- This part closes the rear of a motor housing, carries the rear bearing and gives the encoder and its cover something to sit on.
- z = 0 is the housing's rear face, plus into the housing.
- Housing: 130 square, corners notched to leave each side 84 wide, the notches' flat floors 128 apart; bore 122, 6.5 deep, then 120; M5 threads at (57.5, 35) and each quarter turn; O-ring 119 x 1.5.
- Bearing 47 x 14, from z = -7 to 7. It must slide as the case warms. Behind it go a wave washer, 2.2 fitted, and a 0.5 shim.
- Shaft tail: 16 diameter, passes through.
- Cover: on a gasket, 0.8 fitted; 84 bore, 4 deep; M4 screws at (42.5, 26) and each quarter turn, reaching 8.6 deep.
- Encoder bracket: two M3 at 36 either side of the axis, seat at z = -17.5.
- Loads: 152 N radial, 90 N from the washer.
- Splash outside; 6,000 a year.

Three things must share one axis here: housing bore, bearing and cover. I cast the shield in A356 in a gravity die, since the rim is thick, and turn the register, bearing seat and cover pilot.

The seat is 47.02 mm to G6, so the outer ring can slide. Its floor lies at z = -9.7, which is the bearing plus 2.2 mm of washer and 0.5 mm of shim. The body is 14 mm thick at the rim, with a web of about 5 mm and eight ribs inside it. The outline follows the housing's notched corners.

On the rear, an 83.9 mm pilot ring 3.5 mm high centres the cover, and two pads at the same height take the encoder bracket. Every M3 and M4 hole is blind and ends inside a boss, so no screw opens a path for coolant.

The model, in FreeCAD:

```python
"""Rear shield. z = 0 is the face that lies on the housing."""

import math

import FreeCAD as App
import Part
from FreeCAD import Vector

FRAME = 130
FACE_W = 84  # each flat between the notched corners
NOTCH_AF = 128  # across the flat floors of the notches, which clear the mounting bolts' M8 washers (ISO 7089)
CASE_SCREW = (57.5, 35)  # one at the same end of each flat
CASE_SCREW_SINK = 7
REGISTER_D = 121.96  # slips into the housing's bore
REGISTER_L, REGISTER_BORE = 6, 112
O_GROOVE_D, O_GROOVE_W, O_GROOVE_FROM = 119.6, 2, 2
LEAD_IN = 0.5
SHIELD_STOCK = 1
DRAFT_OUT, DRAFT_IN = 0.8, 2.5
SHIELD_CAST_R = 1.5
STOCK_INSET = 2.2  # an outer face's stock stops short of its rounded edge
RIB_W = 3.5
CLEAR = {3: 3.4, 4: 4.5, 5: 5.5}
COUNTERBORE = {4: 8, 5: 9.5}
PITCH = {3: 0.5, 4: 0.7, 5: 0.8, 6: 1}
DRILL_POINT = 140
FLANGE_T = 15
REAR_BEARING = (20, 28.6, 47, 14)  # 6204-2RS
REAR_BEARING_AT = -193
REAR_SEAT_D = 47.02  # G6: the outer ring slides on the wave washer
WAVE_H = 2.2
SHIM_T = 0.5
HOUSING_L = 171
HOUSING_AT = -FLANGE_T - HOUSING_L
SHIELD_T, SHIELD_R = 14, 2.5
SHIELD_WEB, REAR_HUB_D, SHIELD_HOLE = 4.3, 57, 20
PILOT_D, PILOT_BORE, PILOT_H = 83.9, 77, 3.5  # centres the cover
WING_PCD, WING_PAD = 72, 9  # the encoder bracket's screws
WING_THREAD, WING_DRILL = 6.5, 8
COVER_THREAD, COVER_DRILL = 9.8, 12
SHIELD_BOSS_D = 9
COVER_SCREW = (42.5, 26)
FULL_TURN = (Vector(0, 0, 0), Vector(0, 0, 1), 360)


def tan(degrees):
    return math.tan(math.radians(degrees))


def turned(point, degrees):
    c, s = math.cos(math.radians(degrees)), math.sin(math.radians(degrees))
    return (point[0] * c - point[1] * s, point[0] * s + point[1] * c)


def ring_of(point, count=4):
    return [turned(point, 360 * k / count) for k in range(count)]


CASE_HOLES = ring_of(CASE_SCREW)
COVER_HOLES = ring_of(COVER_SCREW)
WING_HOLES = ring_of((WING_PCD / 2, 0), 2)
REAR_HUB_END = REAR_BEARING_AT + REAR_BEARING[3] - HOUSING_AT
REAR_SEAT_FLOOR = REAR_BEARING_AT - WAVE_H - SHIM_T - HOUSING_AT


def closed_wire(points, radii=None):
    """A closed wire through the points, its corners rounded if radii are given."""
    if not radii:
        return Part.makePolygon(points + points[:1])
    corners = []
    for k, (p, r) in enumerate(zip(points, radii)):
        a = (points[k - 1] - p).normalize()
        b = (points[(k + 1) % len(points)] - p).normalize()
        half = a.getAngle(b) / 2
        middle = (a + b).normalize() * (r / math.sin(half) - r)
        reach = r / math.tan(half)
        corners.append((p + a * reach, p + middle, p + b * reach))
    edges = []
    for k, corner in enumerate(corners):
        edges.append(Part.Arc(*corner).toShape())
        edges.append(Part.makeLine(corner[2], corners[(k + 1) % len(corners)][0]))
    return Part.Wire(edges)


def half_section(points, radius=0):
    """A face in (radius, z), to be revolved."""
    radii = [radius] * len(points) if radius else None
    return Part.Face(closed_wire([Vector(r, 0, z) for r, z in points], radii))


def drafted(outline, start, height, taper):
    """A solid from z = start that leans in by the taper; outline(inset) draws its section."""
    foot = outline(0).translated(Vector(0, 0, start))
    end = outline(abs(height) * tan(taper)).translated(Vector(0, 0, start + height))
    return Part.makeLoft([foot, end], True, True)


def tapped_hole(d, thread, drill):
    """A blind hole up from z = 0: the thread at its major diameter, then the tap's drill and its point."""
    core = (d - PITCH[d]) / 2
    return half_section([(0, 0), (d / 2, 0), (d / 2, thread), (core, thread), (core, drill), (0, drill + core / tan(DRILL_POINT / 2))]).revolve(*FULL_TURN)


def register_outline(face, way):
    """The register as turned, in (radius, z), from its tip to the face that it stands on."""
    r, g = REGISTER_D / 2, O_GROOVE_D / 2
    rows = [(r - LEAD_IN, REGISTER_L), (r, REGISTER_L - LEAD_IN), (r, O_GROOVE_FROM + O_GROOVE_W), (g, O_GROOVE_FROM + O_GROOVE_W), (g, O_GROOVE_FROM), (r, O_GROOVE_FROM), (r, 0)]
    return [(x, face + way * z) for x, z in rows]


def notched_square(inset=0):
    """The case's outline: a square with its corners notched down to a flat floor."""
    flat, side = FRAME / 2 - inset, FACE_W / 2 - inset
    floor = (NOTCH_AF / 2 - inset) * math.sqrt(2) - side
    notch = [(flat, side), (floor, side), (side, floor), (side, flat)]
    points = [Vector(*turned(p, 90 * k), 0) for k in range(4) for p in notch]
    outer, inner = SHIELD_R - inset, SHIELD_R + inset
    return closed_wire(points, [outer, inner, inner, outer] * 4)


def rectangle(length, width, radius=0, inset=0):
    x, y = length / 2 - inset, width / 2 - inset
    points = [Vector(-x, -y, 0), Vector(x, -y, 0), Vector(x, y, 0), Vector(-x, y, 0)]
    return closed_wire(points, [radius - inset] * 4 if radius else None)


def wing_slot(inset=0):
    x, r = WING_PCD / 2, SHIELD_BOSS_D / 2 - inset
    return Part.Wire([
        Part.makeLine(Vector(-x, -r, 0), Vector(x, -r, 0)),
        Part.Arc(Vector(x, -r, 0), Vector(x + r, 0, 0), Vector(x, r, 0)).toShape(),
        Part.makeLine(Vector(x, r, 0), Vector(-x, r, 0)),
        Part.Arc(Vector(-x, r, 0), Vector(-x - r, 0, 0), Vector(-x, -r, 0)).toShape(),
    ])


def shield_casting():
    back, out, inn = -SHIELD_T - SHIELD_STOCK, tan(DRAFT_OUT * 2), tan(DRAFT_IN)
    tip, web, hub_end = REGISTER_L + SHIELD_STOCK, SHIELD_WEB - SHIELD_T, REAR_HUB_END + SHIELD_STOCK
    register, hub, seat = REGISTER_D / 2 + SHIELD_STOCK, REAR_HUB_D / 2, REAR_BEARING[2] / 2 - SHIELD_STOCK
    rib_turn = math.degrees(math.atan2(COVER_SCREW[1], COVER_SCREW[0]))

    casting = drafted(notched_square, SHIELD_STOCK, back, DRAFT_OUT)
    rim = [e for e in casting.Edges if e.CenterOfMass.z < -SHIELD_T + 0.01]
    casting = casting.makeFillet(SHIELD_CAST_R, rim)
    stock = Part.Face(notched_square(STOCK_INSET)).extrude(Vector(0, 0, -SHIELD_STOCK))
    casting = casting.fuse(stock.translated(Vector(0, 0, -SHIELD_T))).removeSplitter()

    # register and bearing hub, and the recess between them
    casting = casting.fuse(half_section([(0, 0), (register + REGISTER_L * out, 0), (register, tip), (0, tip)]).revolve(*FULL_TURN)).removeSplitter()
    casting = casting.fuse(Part.makeCylinder(hub + SHIELD_CAST_R, hub_end)).removeSplitter()
    depth = hub_end - web
    recess = half_section([(hub, hub_end + 3), (REGISTER_BORE / 2, hub_end + 3), (REGISTER_BORE / 2 - depth * inn, web), (hub + depth * inn, web)], SHIELD_CAST_R)
    casting = casting.cut(recess.revolve(*FULL_TURN)).removeSplitter()

    # ribs, with the bosses of the cover's and the encoder bracket's screws
    rib = drafted(lambda inset: rectangle((REGISTER_BORE - REAR_HUB_D) / 2 + 2, RIB_W, 0, inset), web, -web - 1, DRAFT_IN)
    rib = rib.translated(Vector((REGISTER_BORE + REAR_HUB_D) / 4, 0, 0))
    ribs = [rib.rotated(Vector(0, 0, 0), Vector(0, 0, 1), start + 90 * k) for start in (0, rib_turn) for k in range(4)]
    casting = casting.multiFuse(ribs).removeSplitter()
    boss_r = SHIELD_BOSS_D / 2
    bosses = [Part.makeCone(boss_r, boss_r + web * inn, -web, Vector(x, y, web)) for x, y in COVER_HOLES]
    bosses.append(drafted(wing_slot, web, -web, DRAFT_IN))
    casting = casting.multiFuse(bosses).removeSplitter()

    # the cover's pilot, with two pads for the encoder bracket
    pilot = PILOT_D / 2 + SHIELD_STOCK
    casting = casting.fuse(half_section([(PILOT_BORE / 2 - PILOT_H * inn, back), (pilot + PILOT_H * out, back), (pilot, back - PILOT_H), (PILOT_BORE / 2, back - PILOT_H)]).revolve(*FULL_TURN)).removeSplitter()
    pad = drafted(lambda inset: rectangle(WING_PAD + 2, WING_PAD, 3, inset), back, -PILOT_H, DRAFT_IN)
    pad_at = WING_PCD / 2 + 1
    casting = casting.multiFuse([pad.translated(Vector(x, 0, 0)) for x in (pad_at, -pad_at)]).removeSplitter()

    # cored: the bearing seat and the shaft's hole
    hole, floor = SHIELD_HOLE / 2 - SHIELD_STOCK, REAR_SEAT_FLOOR + SHIELD_STOCK
    core = half_section([(0, hub_end), (seat + 0.2, hub_end), (seat - 0.3, floor), (hole + 0.2, floor), (hole, back), (0, back)])
    return casting.cut(core.revolve(*FULL_TURN)).removeSplitter()


seat, pilot, pads = REAR_SEAT_D / 2, PILOT_D / 2, -SHIELD_T - PILOT_H
hub_edge = REAR_HUB_D / 2 + 3

# what the lathe leaves: both faces, register with its O-ring groove, pilot and bearing seat
lathe = half_section([
    (seat + LEAD_IN, REAR_HUB_END), (hub_edge, REAR_HUB_END), (hub_edge, REGISTER_L), *register_outline(0, 1), (FRAME, 0), (FRAME, -SHIELD_T),
    (pilot, -SHIELD_T), (pilot, pads + LEAD_IN), (pilot - LEAD_IN, pads), (SHIELD_HOLE / 2, pads), (SHIELD_HOLE / 2, REAR_SEAT_FLOOR),
    (seat, REAR_SEAT_FLOOR), (seat, REAR_HUB_END - LEAD_IN)]).revolve(*FULL_TURN)
shield = shield_casting().common(lathe).removeSplitter()

for x, y in CASE_HOLES:
    shield = shield.cut(Part.makeCylinder(COUNTERBORE[5] / 2, CASE_SCREW_SINK, Vector(x, y, -SHIELD_T)))
    shield = shield.cut(Part.makeCylinder(CLEAR[5] / 2, SHIELD_T + 1, Vector(x, y, -SHIELD_T)))
for x, y in COVER_HOLES:
    shield = shield.cut(tapped_hole(4, COVER_THREAD, COVER_DRILL).translated(Vector(x, y, -SHIELD_T)))
for x, y in WING_HOLES:
    shield = shield.cut(tapped_hole(3, WING_THREAD, WING_DRILL).translated(Vector(x, y, pads)))

result = shield.removeSplitter()
Part.show(result)
```
